- Holds a lid down at one end of a dish, and is worked by one finger with at most 30 N.
- Origin: the pivot axis, along y; x outward, z up.
- It turns on two rivet shoulders, 4.5 mm in diameter, at z = 0. Two more at z = 8 can stop it. At each side, ear and rivet head leave a slot from y = 39.3 to 40.5.
- The lid's rim ends at x = 1 and has a rounded bead with its crest at x = −0.1, z = 25.2. Its height may vary by 0.5 mm.
- Open, the part must clear the rim by 3 mm, as the lid lifts straight up.
- A fixed grip lies above, underside at z = 27, from x = 2 to 35.
- Shut, it presses the lid down with 10 to 20 N at nominal height. The lid may pull up with 40 N.
- Steam and washing-up; 100,000 a year.

Spring, latch and finger tab can be one stamping, so I use 0.8 mm hard-rolled stainless 301 from a progressive die.

Two legs turn on the lower rivets. Curved slots round the upper ones stop the swing at 22 degrees, where the tongue clears the rim by about 3.5 mm.

The spring is the bridge between the legs, 9 mm wide and about 80 mm long. The tongue's knee sits 1.2 mm below the crest when unbent. A 42 degree lead-in lifts it over the bead, and an 18 degree slope behind the knee then bears on it. I estimate 21 N/mm and 16 N on the lid.

A 40 N pull bows the bridge 1.5 mm onto the grip. Even with free ends it would see 32 × 80 / 4 / 0.96 = 670 MPa, which hard 301 stands.

Ending at z = 3, the 30 mm wide tab would miss the limit on dry steel, with 34 N, or 55 N at a high rim. So it runs straight down to z = −32, with its flare below that. A finger opens the catch by pressing the tab in, 30 mm below the pivot. At a high rim the spring gives about 29 N, and with a dry friction of 0.5 the bead resists with 29 × tan(17° + 27°) = 28 N, 25 mm above the pivot. The finger needs 28 × 25 / 30 = 23 N. Open, the longer tab stays about 9 mm off the dish's wall, which is at x = −5.

Shutting still misses the limit at a high, dry rim. The bead resists most where the knee's curve slopes about 30 degrees and the spring is bent 1 mm: 21 × tan(30° + 27°) = 32 N, 25 mm above the pivot. A finger under the grip presses about 20 mm above the pivot, and needs 32 × 25 / 20 = 40 N. Before the catch is made, the bridge must be narrowed from 9 to 6 mm, with BRIDGE_OUT at 9. That takes a third off each spring force: shutting then needs 27 N, and the lid is still pressed with 11 N. Bowed 1.5 mm onto the grip, the narrower bridge sees the same stress. The model below still has 9 mm.

The model, in CadQuery:

```python
"""Catch."""

from math import cos, degrees, radians, sin, tan
import cadquery as cq

HEIGHT = 100
BEAD = 2.2  # each rim is hemmed in a round bead: the body's hangs down, the lid's stands up
OVERRUN = 40  # forms run on this far past the sheet, and so clear the tab's end
PIVOT_Z = 77
STOP_Z, SWING = 8, 22  # the upper rivet runs in a slot of the catch and stops it both ways
PLATE_T = 2
LUG_WIDTH = 88
CHEEK_NECK = 4
CHEEK_R = 3
CHEEK_HEEL, CHEEK_TIP = (-9, 11), (0, -12.5)
BRACKET_T = 1.5  # thickness of the fixed ear outside each leg
EAR_Y = LUG_WIDTH / 2 - PLATE_T
CATCH_T, CATCH_R, CATCH_CORNER, SIDE_PLAY = 0.8, 3.2, 1.5, 0.2
LEG_Y = EAR_Y - BRACKET_T - SIDE_PLAY  # outside of the catch's legs
LEG_BEND_Y = LEG_Y - CATCH_T - CATCH_R
BRIDGE_IN, BRIDGE_OUT = 3, 12  # the span from leg to leg is the spring
TONGUE_WIDTH, KNEE_X, CATCH_PRESS = 16, -3, 1.3  # the catch is drawn unbent, its knee this far under the bead's crest
KNEE_DROP, KNEE_SLOPE, LEAD, LEAD_SLOPE = 1.2, 18, 2.9, 42  # behind the knee, and the lead-in before it
KNEE_Z = HEIGHT + BEAD - CATCH_PRESS - PIVOT_Z
BRIDGE_Z = KNEE_Z + KNEE_DROP
TAB_X, TAB_Z, TAB_WIDTH, FLARE, FLARE_SLOPE = 17.5, -32, 30, 5, 35  # the finger tab, pressed in well below the pivot, and its flared end
RIVET_D = 4.5
PIVOT_HOLE = 4.7


def vee(inner, outer, top, y, t):
    """The V that hangs from a bend at that height."""
    return (
        cq.Workplane("XZ", origin=(0, y, 0))
        .polyline([(outer, top), (inner, top), (inner, top - CHEEK_NECK), CHEEK_HEEL, CHEEK_TIP, (outer, top - CHEEK_NECK)])
        .close()
        .extrude(t)
        .edges("|Y and (not >Z)")
        .fillet(CHEEK_R)
    )


def polar(radius, angle):
    return radius * cos(radians(angle)), radius * sin(radians(angle))


def leg(top):
    """A side of the catch, with the pivot hole and the stop slot."""
    play = degrees((PIVOT_HOLE - RIVET_D) / 2 / STOP_Z)
    start, middle, end = 90 + play, 90 + SWING / 2, 90 + SWING - play
    r = PIVOT_HOLE / 2
    (start_x, start_z), (end_x, end_z) = polar(STOP_Z, start), polar(STOP_Z, end)
    start_dx, start_dz = polar(r, start - 90)
    end_dx, end_dz = polar(r, end + 90)
    return (
        vee(BRIDGE_IN, BRIDGE_OUT, top, LEG_Y, CATCH_T)
        .moveTo(0, 0)
        .circle(r)
        .cutThruAll()
        .moveTo(*polar(STOP_Z + r, start))
        .threePointArc(polar(STOP_Z + r, middle), polar(STOP_Z + r, end))
        .threePointArc((end_x + end_dx, end_z + end_dz), polar(STOP_Z - r, end))
        .threePointArc(polar(STOP_Z - r, middle), polar(STOP_Z - r, start))
        .threePointArc((start_x + start_dx, start_z + start_dz), polar(STOP_Z + r, start))
        .close()
        .cutThruAll()
    )


def bent_sides(inner, outer, y, radius, t):
    """Two sides of thickness t, each with the bend that turns it down at y."""
    top = BRIDGE_Z - t / 2 - radius
    plane = cq.Plane(origin=(inner, y, top), xDir=(0, 1, 0), normal=(1, 0, 0))
    quarter = cq.Workplane(plane).rect(OVERRUN, OVERRUN, centered=False).extrude(outer - inner)
    bend = cq.Workplane(plane).circle(radius + t).circle(radius).extrude(outer - inner).intersect(quarter)
    return leg(top).union(bend).mirror("XZ", union=True)


def catch_line():
    """Corners of the catch's middle line: tip, knee and root of the tongue; top, flare and end of the tab."""
    lead, flare = radians(LEAD_SLOPE), radians(FLARE_SLOPE)
    return [
        (KNEE_X - LEAD * cos(lead), KNEE_Z + LEAD * sin(lead)),
        (KNEE_X, KNEE_Z),
        (KNEE_X + KNEE_DROP / tan(radians(KNEE_SLOPE)), BRIDGE_Z),
        (TAB_X, BRIDGE_Z),
        (TAB_X, TAB_Z),
        (TAB_X + FLARE * sin(flare), TAB_Z - FLARE * cos(flare)),
    ]


def catch_face(offset):
    """Corners of the sheet's face that lies this far under the middle line."""
    line = [cq.Vector(x, z, 0) for x, z in catch_line()]
    normals = [(b - a).normalized().cross(cq.Vector(0, 0, 1)) for a, b in zip(line, line[1:])]
    corners = []
    for p, m, n in zip(line, normals[:1] + normals, normals + normals[-1:]):
        corner = p + (m + n) * (offset / (1 + m.dot(n)))
        corners.append((corner.x, corner.y))
    return corners


under, over = catch_face(CATCH_T / 2), catch_face(-CATCH_T / 2)
catch = cq.Workplane("XZ").polyline(under + over[::-1]).close().extrude(LEG_BEND_Y, both=True)

# the knee and the flare bend upwards and outwards, the root and the top bend down
INSIDE, OUTSIDE = CATCH_R, CATCH_R + CATCH_T
for corners, radii in (under, (OUTSIDE, INSIDE, INSIDE, OUTSIDE)), (over, (INSIDE, OUTSIDE, OUTSIDE, INSIDE)):
    for (x, z), radius in zip(corners[1:-1], radii):
        catch = catch.edges(cq.selectors.NearestToPointSelector((x, 0, z))).fillet(radius)

plan = cq.Workplane("XY")
for x, length, width in (
    (BRIDGE_IN - OVERRUN, OVERRUN, TONGUE_WIDTH),
    (BRIDGE_IN, BRIDGE_OUT - BRIDGE_IN, 2 * LEG_Y),
    (BRIDGE_OUT, OVERRUN, TAB_WIDTH),
):
    plan = plan.union(
        cq.Workplane("XY", origin=(x, 0, -OVERRUN)).box(length, width, 2 * OVERRUN, centered=(False, True, False))
    )
catch = catch.intersect(plan.edges("|Z").fillet(CATCH_CORNER))

tip, *_, end = catch_line()
for (x, z), radius in (tip, CATCH_T / 2), (end, CATCH_CORNER):
    catch = catch.edges(
        cq.selectors.BoxSelector((x - 0.1, -LEG_Y, z - 0.1), (x + 0.1, LEG_Y, z + 0.1))
    ).fillet(radius)

result = catch.union(bent_sides(BRIDGE_IN, BRIDGE_OUT, LEG_BEND_Y, CATCH_R, CATCH_T))
```
